- Upper floor of a serving robot's base: closes the chassis and carries two pillars and the well for a dish tub.
- Datum: robot's middle, deck underside; x rearward.
- Posts below, with M6 screws: (50, ±124), (±50, ±198), (176, ±150), (-65, ±95.6), (-65, ±117.6).
- M4 screws from above: outer shells (±196, ±110), well (±115, ±110), camera bracket (-222, ±51).
- M4 screws from below: sensor-slot liner (-85, ±134), (-131, 0); cable clips (-7, ±68), (29, ±140), (29, ±190).
- Cables rise at (0, ±160) through bushings for 20 mm holes.
- Room: inside shells 480 x 438 mm, corner radius 129.
- Load: 30 kg of dishes, and 66 N m from a push at the head. The pillars' feet are clamped through the deck to the posts.
- Once the deck is on, nobody can hold a nut beneath it.
- Needed: 2,000 a year.

With no access for nuts, the plate itself must hold the M4 threads. At 5 mm thick it gives them more than one diameter of depth, and all 19 are drilled and tapped straight into it. The M6 screws pass through 6.6 mm holes into the posts, so the pillars' load goes to the posts and not into threads in the sheet.

The deck lies well above the floor, so I want it light. In aluminium it weighs about 2.5 kg; the same plate in steel would weigh about 7.4 kg. It stays flat, so laser cutting makes the whole outline and needs no tool. That outline follows the shells 2 mm inside their walls, which lets them slide on past it. The two 20 mm holes take the cable bushings.

CAD program (CadQuery, mm):

```python
"""Deck."""

import math
import cadquery as cq

BASE_PLAN = (243, 222, 132, 1800, 1000)
TAB_X = 196
TAB_Y = 110
LINER_SCREWS = [(x, y) for x in (-115, 115) for y in (-110, 110)]
PLATE_INSET = 5
DECK_T = 5
POST_X = 50
INNER_Y = 124
OUTER_Y = 198
WHEEL_W = 44
TRACK = 330
MOTOR_BOSS = 10
PIVOT_X = -65
BUSH_FLANGE = 1
END_PLAY = 0.4
PIVOT_POST_B = 40
PIVOT_PITCH = 22
ROCKER_T = 5
UPPER_POSTS = [(176, -150), (176, 150)]
CLIP_X = -18
CLIP_Y = 68
CROSS_X, CROSS_YS = 18, (140, 190)  # the thin leads cross each tyre under the deck, through a clip at either side of it
CAMERA_SCREWS = [(-222, -51), (-222, 51)]
HARNESS_HOLES, HARNESS_D = [(0, -160), (0, 160)], 20


def corner_centre(plan):
    """The centre of the corner arc that is tangent to the side arc and the end arc."""
    a, b, r, side_r, end_r = plan
    side, end = cq.Vector(0, b - side_r), cq.Vector(a - end_r, 0)
    way, apart = (end - side).normalized(), (end - side).Length
    along = ((side_r - r) ** 2 - (end_r - r) ** 2 + apart ** 2) / (2 * apart)
    return side + way * along + cq.Vector(way.y, -way.x) * math.sqrt((side_r - r) ** 2 - along ** 2)


def plan_outline(plan, inset=0):
    """A plan of eight tangent arcs, drawn in by inset."""
    centre = corner_centre(plan)
    a, b, r, side_r, end_r = (size - inset for size in plan)
    p = centre + (centre - cq.Vector(0, b - side_r)).normalized() * r
    q = centre + (centre - cq.Vector(a - end_r, 0)).normalized() * r
    points = [(q.x, -q.y), (q.x, q.y), (p.x, p.y), (-p.x, p.y), (-q.x, q.y), (-q.x, -q.y), (-p.x, -p.y), (p.x, -p.y)]
    outline = cq.Workplane("XY").moveTo(*points[0])
    for end, radius in zip(points[1:] + points[:1], (end_r, r, side_r, r) * 2):
        outline = outline.radiusArc(end, -radius)
    return outline.close()


def grid(p, q, at=(0, 0)):
    """Four points, p by q apart."""
    return [(at[0] + i * p / 2, at[1] + j * q / 2) for j in (-1, 1) for i in (-1, 1)]


SHELL_SCREWS = grid(2 * TAB_X, 2 * TAB_Y)
SLOT_SCREWS = [(-85, -134), (-131, 0), (-85, 134)]
OUTER_POSTS = grid(2 * POST_X, 2 * OUTER_Y)
DECK_POSTS = [(POST_X, -INNER_Y), (POST_X, INNER_Y)] + OUTER_POSTS
CLIP_HX = 11  # from a P-clip's cable to its screw
CLIP_POINTS = [(CLIP_X, side * CLIP_Y) for side in (-1, 1)] + [(CROSS_X, side * y) for side in (-1, 1) for y in CROSS_YS]
CLIP_SCREWS = [(x + CLIP_HX, y) for x, y in CLIP_POINTS]
MOTOR_FACE = TRACK / 2 - WHEEL_W / 2 - MOTOR_BOSS
ROCKER_GAP = PIVOT_POST_B + 2 * (BUSH_FLANGE + END_PLAY)  # between its cheeks
PIVOT_Y = MOTOR_FACE - ROCKER_T - ROCKER_GAP / 2
PIVOT_SCREWS = [(PIVOT_X, side * PIVOT_Y + k * PIVOT_PITCH / 2) for side in (-1, 1) for k in (-1, 1)]

result = (
    plan_outline(BASE_PLAN, PLATE_INSET)
    .extrude(DECK_T)
    .faces(">Z")
    .workplane(origin=(0, 0, 0))
    .pushPoints(DECK_POSTS + UPPER_POSTS + PIVOT_SCREWS)
    .hole(6.6)
    .pushPoints(HARNESS_HOLES)
    .hole(HARNESS_D)
    .pushPoints(SHELL_SCREWS + LINER_SCREWS + SLOT_SCREWS + CAMERA_SCREWS + CLIP_SCREWS)
    .hole(4)
)
```
